This part holds the conductor in a buried earthing clamp, by pressing it against a flat plate. Dimensions are from the flat plate's face, midway between two M10 bolts that stand 40 mm to either side.

Requirements:
- Grip round galvanised wire of 8 to 10 mm lying on that face, at 45° to the line of the bolts (lower left to upper right, seen from outside). The wire must be gripped before the part's ends touch the face.
- Hold a 900 N pull along the wire at a friction of 0.15. About 3.3 kN of clamping force is expected on 8 mm wire.
- Also take strip up to 40 x 5 mm, laid flat between the bolts.
- Seat two nuts, 17 mm across flats, each pressing with 10 kN. Permanent bending is acceptable.
- Clear a 10.5 mm square bolt neck that may just enter from the inside.
- Carry 7 kA for 1 s through its two sides, at 70 A/mm².
- Weigh 80 g at most. Yearly need: 100,000.

A round seat would give two contacts, and 2 x 3.3 x 0.15 = 1.0 kN of grip on 8 mm wire, barely above the 900 N pull. I use a V with walls at 50° and a root of 3.5 mm radius, tighter than either wire. The wire wedges, the contact forces rise to 2.56 times the clamping force, and the grip becomes 1.3 kN.

A depth of 7.5 mm leaves 0.8 mm under the ends on 8 mm wire and 3.3 mm on 10 mm. Beyond the 5 mm shoulders the plate is flat, for the nuts and for strip.

The 11 mm square holes clear the necks and still leave each nut about 107 mm² to bear on, at 94 MPa. Mild steel S235, 30 x 3 mm, has 114 mm² beside the two holes, against 100 needed, and the part weighs 71 g.

It is pierced, blanked flat and formed in a progressive die, then galvanised. The radii are all over one thickness, so the bends are easy.

The model, in CadQuery:

```python
"""Conductor plate. z = 0 is its own inner face, 0.8 to 3.3 mm off the flat plate on round wire; the groove bulges outwards, to +z."""

from math import cos, radians, sin
import cadquery as cq

LENGTH, WIDTH, THICKNESS = 101, 30, 3
BOLT_CENTRES = 80  # a strip 40 wide passes between the bolts
HOLE, HOLE_CORNER = 11, 1


class Groove:
    def __init__(self, depth, radius, slope, shoulder):
        self.depth, self.radius, self.slope, self.shoulder = depth, radius, slope, shoulder


CONDUCTOR_GROOVE = Groove(depth=7.5, radius=3.5, slope=50, shoulder=5)  # wire of 8 to 10 wedges between its walls
GROOVE_ANGLE = 45


def wall_length(groove):
    """The straight of a groove's wall, between its seat and its shoulder."""
    slope = radians(groove.slope)
    return (groove.depth - (groove.radius + THICKNESS + groove.shoulder) * (1 - cos(slope))) / sin(slope)


def bolt_holes(size):
    return (
        cq.Workplane("XY")
        .rarray(BOLT_CENTRES, 1, 2, 1)
        .box(size, size, THICKNESS, centered=(True, True, False))
        .edges("|Z")
        .fillet(HOLE_CORNER)
    )


groove = CONDUCTOR_GROOVE

half = THICKNESS / 2
angle, slope = radians(GROOVE_ANGLE), radians(groove.slope)
section = cq.Plane(origin=(0, 0, 0), xDir=(-sin(angle), cos(angle), 0), normal=(cos(angle), sin(angle), 0))
seat = groove.radius + half
wall = wall_length(groove)
shoulder = groove.shoulder + half

# one side of the groove, its top at mid thickness
side = (
    cq.Workplane(section)
    .moveTo(LENGTH, half)
    .hLineTo((seat + shoulder) * sin(slope) + wall * cos(slope))
    .tangentArcPoint((-shoulder * sin(slope), shoulder * (1 - cos(slope))))
    .polarLine(wall, 180 - groove.slope)
    .tangentArcPoint((-seat * sin(slope), seat * (1 - cos(slope))))
    .vLineTo(0)
    .hLineTo(LENGTH)
    .close()
    .extrude(LENGTH, both=True)
    .intersect(cq.Workplane("XY").box(LENGTH, WIDTH, LENGTH))
)
sheet = side.faces().filter(lambda f: f.normalAt().z > 0.1).vals()

# cut flat and then bent, so the edges stand square to the groove's walls
bent = cq.Workplane("XY").newObject([face.thicken(t) for face in sheet for t in (half, -half)]).combine()
plate = bent.union(bent.rotate((0, 0, 0), (0, 0, 1), 180))
plate = plate.cut(bolt_holes(HOLE))

result = plate
```
